Two of these slide apart in an air gripper and carry the user's fingers; 1600 are needed a year. Datum: outer end face x = 0, inward negative; sole z = 0; y = 0 at mid-width. Positions are for closed jaws.

- Channel 24.8 wide, 25 deep, hard-anodised, covered. The other jaw begins beyond x −51.3.
- The cover is 4.8 thick, with a notch 15.5 wide, R5 corners, outward from x −29.3.
- Drive: a wedge 7.5 high rises 17.1 to push the jaw out 12.7. Its T-head is 18 wide, 3.85 thick, on a 10 neck 5.1 long, 18 wide again behind. The outer face meets the sole at x −23.5 and leans inward 37° from vertical. It pulls with 396 N, or 793 N if this jaw takes the whole force.
- At x −51.3, y 2.8 or −2.8: a 5 mm pin, full height, under a cover boss 8 × 3.
- Fingers: end, four M5, 15.88 square; top, two M6 19.05 apart, two 4 mm dowels 7.7 apart.
- Static: 1201 N up, 2314 N down, 29.5 N·m.

Sliding under load on both the channel and the wedge calls for a hard skin on a tough core: 16MnCr5, milled, case hardened, ground on the guide faces and nickel plated.

The bar is 50.9 mm long, using nearly all the room to the other jaw. Its cheeks pass either side of the wedge, so the guide is as long as it can be.

The inclined slot is 4 mm wide for the 3.85 mm head. No wheel reaches inside, so it is finished soft, and 0.15 mm covers quench movement and plating. Ribs 4.6 mm thick sit in the wedge's 5.1 mm groove; 793 N on two strips of 3.4 × 9.4 mm is 12 MPa. The 11.2 mm gap between them clears both the neck and the off-centre pin.

The ribs' upper ends are scalloped 3.3 mm deep for the cover's boss. The scallop is 14.8 mm wide and symmetrical, so one jaw serves both sides. The finger pad, 15 mm wide, rises through the notch to z 31.1.

The part in CadQuery (millimetres):

```python
"""Jaw."""

import math
import cadquery as cq

PITCH = {4: 0.7, 5: 0.8, 6: 1.0}
DRILL_POINT = 140  # carbide drills
CHIP_ROOM = 0.7  # a pilot hole goes so much deeper than its reamer
LEAD = 0.3  # lead-in at small holes, and broken edges
RAMP = 37  # from the vertical
SIN, COS, TAN = (f(math.radians(RAMP)) for f in (math.sin, math.cos, math.tan))
RAMP_PLAY = 0.15  # room for the T-slot to move in the quench, and for its plating
HEIGHT = 61.2
CHANNEL_WIDTH, CHANNEL_DEPTH = 24.8, 25
FLOOR_Z = HEIGHT - CHANNEL_DEPTH
GUIDE_BOSS_HEIGHT = 3
JAW_PLAY = 0.1  # the coats take up half of it
JAW_WIDTH, JAW_HEIGHT = CHANNEL_WIDTH - JAW_PLAY, CHANNEL_DEPTH - JAW_PLAY
JAW_LENGTH = 50.9
JAW_X, JAW_Z = 51.3, FLOOR_Z + JAW_PLAY / 2
PAD_LENGTH, PAD_WIDTH, PAD_RADIUS, PAD_TOP = 28.2, 15, 5, 31.1
END_THREAD, END_PITCH = 5, 15.88  # finger face: 4 x M5
END_HOLES = [(i * END_PITCH / 2, JAW_HEIGHT / 2 + j * END_PITCH / 2) for i in (-1, 1) for j in (-i, i)]
PAD_THREAD, PAD_PITCH = 6, 19.05  # finger pad: 2 x M6 and 2 x 4 H7 for ISO 8734 dowels
PAD_DOWEL_D, PAD_DOWEL_PITCH = 4, 7.7
END_DEPTH, PAD_DEPTH, PAD_DOWEL_DEPTH = 9, 9, 5.5
PAD_THREADS = [((i * PAD_PITCH - PAD_LENGTH) / 2, 0) for i in (-1, 1)]
PAD_DOWELS = [(-PAD_LENGTH / 2, j * PAD_DOWEL_PITCH / 2) for j in (-1, 1)]
SCALLOP_LENGTH, SCALLOP_WIDTH, SCALLOP_DEPTH, SCALLOP_RADIUS = 2.8, 14.8, GUIDE_BOSS_HEIGHT + 0.3, 2.2  # in the ribs' upper ends, for the cover's boss
WEDGE_Z = FLOOR_Z
WEDGE_WIDTH = 18
WEDGE_NECK = 10
RAMP_X = 27.8
SIDE_PLAY, NECK_PLAY = 0.4, 1.2  # room for the T-slot to move in the quench, and for its plating
ROOT_RADIUS = 0.5  # in the hardened grooves and pockets
TEE_SLOT = 4
RIB_T = 4.6
SLOT_FLOOR_X = RAMP_X + (WEDGE_Z - JAW_Z) * TAN + RAMP_PLAY / 2 / COS - JAW_X  # where the jaw's ramp meets its sole


def point_length(d):
    return d / 2 / math.tan(math.radians(DRILL_POINT / 2))


def core_depth(d, depth):
    """Where there is room, a blind thread is drilled three pitches deeper than it is tapped."""
    return depth + 3 * PITCH[d]


def pilot(d):
    """The drill that goes before a reamer."""
    return round(d - 0.2, 1)


def turned(*profile):
    """A solid of revolution about z through (diameter, z) points."""
    return cq.Workplane("XZ").polyline([(d / 2, z) for d, z in profile]).close().revolve(360, (0, 0), (0, 1))


def hole(*steps, lead=0):
    """The room of a hole that runs down from z = 0 in (diameter, depth) steps, and ends in the drill's point."""
    profile, top = [(0, 0)] + [(steps[0][0] + 2 * lead, 0)] * bool(lead), lead
    for d, depth in steps:
        profile += [(d, -top), (d, -depth)]
        top = depth
    return turned(*profile, (0, -top - point_length(d)))


def tapped(d, depth):
    return hole((d, depth), (d - PITCH[d], core_depth(d, depth)))


def reamed(d, depth, lead=LEAD):
    return hole((d, depth), (pilot(d), depth + CHIP_ROOM), lead=lead)


# Bar and finger pad
pad = (
    cq.Workplane(origin=(-PAD_LENGTH, 0, JAW_HEIGHT))
    .box(PAD_LENGTH, PAD_WIDTH, PAD_TOP - JAW_HEIGHT, centered=(False, True, False))
    .edges("|Z and <X")
    .fillet(PAD_RADIUS)
)
jaw = (
    cq.Workplane(origin=(-JAW_LENGTH, 0, 0))
    .box(JAW_LENGTH, JAW_WIDTH, JAW_HEIGHT, centered=(False, True, False))
    .union(pad)
    .edges("(|X and (>Y or <Y)) or >Z or >X")
    .chamfer(LEAD)
)

# Inclined T-slot: a pocket between the cheeks, with a rib on each
ramp = cq.Plane((SLOT_FLOOR_X, 0, 0), (0, -1, 0), (SIN, 0, -COS))  # across the T-slot; its y points away from the floor
tee = cq.Workplane(ramp).box(  # finished soft by a T-slot cutter, with square corners, as no wheel gets in
    WEDGE_WIDTH + SIDE_PLAY, TEE_SLOT, 2 * JAW_LENGTH, centered=(True, False, True)
)
neck = cq.Workplane(ramp).box(WEDGE_NECK + NECK_PLAY, JAW_LENGTH, 2 * JAW_LENGTH, centered=(True, False, True))
pocket = (
    cq.Workplane(ramp)
    .center(0, TEE_SLOT + RIB_T)
    .box(WEDGE_WIDTH + SIDE_PLAY, JAW_LENGTH, 2 * JAW_LENGTH, centered=(True, False, True))
    .edges(cq.selectors.ParallelDirSelector(ramp.zDir))
    .fillet(ROOT_RADIUS)
)
scallop = (  # room for the cover's boss
    cq.Workplane(origin=(-JAW_LENGTH, 0, JAW_HEIGHT - SCALLOP_DEPTH))
    .box(2 * SCALLOP_LENGTH, SCALLOP_WIDTH, SCALLOP_DEPTH, centered=(True, True, False))
    .edges("|Z")
    .fillet(SCALLOP_RADIUS)
)
jaw = jaw.cut(tee).cut(neck).cut(pocket).cut(scallop)

# Finger holes
pad_face = cq.Plane((0, 0, PAD_TOP), (1, 0, 0), (0, 0, 1))
for face, places, room in (
    (cq.Plane.named("YZ"), END_HOLES, tapped(END_THREAD, END_DEPTH)),
    (pad_face, PAD_THREADS, tapped(PAD_THREAD, PAD_DEPTH)),
    (pad_face, PAD_DOWELS, reamed(PAD_DOWEL_D, PAD_DOWEL_DEPTH, LEAD / 2)),
):
    jaw = jaw.cut(cq.Workplane(face).pushPoints(places).eachpoint(lambda loc: room.val().moved(loc), True))

result = jaw
```
